- Holds down two 23 kg batteries that stand side by side in a tray; the tray already holds them sideways.
- Datum: underside of the batteries, midway between them.
- Each case is 168 mm wide, 260 long and 205 high, but other makes reach 220. The gap between them is 10 mm.
- Two upright M6 rods stand in that gap, 110 mm apart, with their ends at 234 mm.
- Foam strips, 4 mm thick and squeezed to 3, lie between this part and each case.
- Terminals are at 144 mm either side of the middle and must stay well clear.
- The lid's underside is at 246 mm.
- Jolts can lift the pair with 450 N. Yearly need: 300.

Both rods stand between the cases, so one piece over the two inner edges can hold the pair. I bend a channel from 3 mm S235, 79 mm wide and 160 mm long, and powder coat it. It stays more than 95 mm away from the terminals' centres.

The 20 mm legs point up. They stiffen it lengthwise beyond the rods, and only the flat base with its rounded bends faces the plastic cases. Over 220 mm cases the legs end at 243 mm, still 3 mm under the lid.

Across its width the base bends about the rods. Half of 450 N acts some 22.5 mm out, about 5100 N·mm, on a 160 × 3 mm section less two holes: 23 MPa. The rod holes are 6.6 mm, 110 mm apart.

The model, in OpenSCAD:

```openscad
/* Battery strap. Its origin is the middle of the base's underside, 208 mm above the brief's datum on 205 mm cases; z points up. */

$fn = 96;

WALL = 3;  // thickness of the sheet; also its inside bend radius
STRAP_W = 70;
STRAP_L = 160;
STRAP_H = 20;
STRAP_PITCH = 110;
CLEAR_M6 = 6.6;  // ISO 273
eps = 0.01;

x = STRAP_W / 2 + WALL;  // middle of each side's sheet

// A filled channel section with rounded lower corners.
module trough(half_width, bottom, top, radius) {
    hull() {
        for (side = [-1, 1])
            translate([side * (half_width - radius), bottom + radius])
                circle(r = radius);
        translate([-half_width, bottom + radius])
            square([2 * half_width, top - bottom - radius]);
    }
}

// The section of the bent sheet.
module bent() {
    difference() {
        trough(x + WALL / 2, 0, STRAP_H, 2 * WALL);
        trough(x - WALL / 2, WALL, STRAP_H + eps, WALL);
    }
}

// a channel over the inner edges of both batteries
difference() {
    rotate([90, 0, 0])
        linear_extrude(height = STRAP_L, center = true)
            bent();
    for (way = [-1, 1])
        translate([0, way * STRAP_PITCH / 2, -eps])
            cylinder(d = CLEAR_M6, h = WALL + 2 * eps);
}
```
